In our resistor bank, ribbons are piled on a rod and clamped. This piece sits between two ribbon ends, holds them apart and carries the current from one to the next.

The ribbon ends are flat, 24 mm wide and 1 mm thick, with 15 mm holes. They repeat every 17 mm. Inside runs an insulating sleeve of 14 mm outside diameter, which the piece must pass over freely and must not load. The clamp force is 12 kN when tightened and up to 17 kN when the stack is hotter than its rod. The current is 64 A and the joint runs at about 190 °C. Ribbon ends must stay level over 23 gaps, so length matters more than anything else. Yearly need: 88,000.

17 mm of pitch less 1 mm of ribbon fixes the length at 16 mm. The rest is a plain ring, and at 88,000 a year it should come from stock. I part it off S235 tube, 20 mm outside and 15 mm inside, and face both ends square so that the pile stays level.

The bore passes the 14 mm sleeve with 1 mm of play. The 20 mm rim stays inside the 24 mm ribbon, so no contact is lost at the outside. A 0.3 mm chamfer on the outer edges leaves 119 mm² of face. At 17 kN that is 143 MPa, below the 235 MPa at which the steel yields.

Steel conducts well enough here: 64 A through 137 mm² is 0.47 A/mm². The pieces are tumbled and zinc plated, and zinc bears 190 °C.

The model, in CadQuery:

```python
"""Long spacer."""

import cadquery as cq

SPACER_BORE = 15
PITCH = 17
RIBBON_T = 1
SPACER_D, SPACER_CHAMFER = 20, 0.3
LONG_L = PITCH - RIBBON_T

result = (
    cq.Workplane("XY")
    .circle(SPACER_D / 2)
    .extrude(LONG_L)
    .edges("%CIRCLE")
    .chamfer(SPACER_CHAMFER)
    .faces(">Z")
    .workplane()
    .hole(SPACER_BORE)
)
```
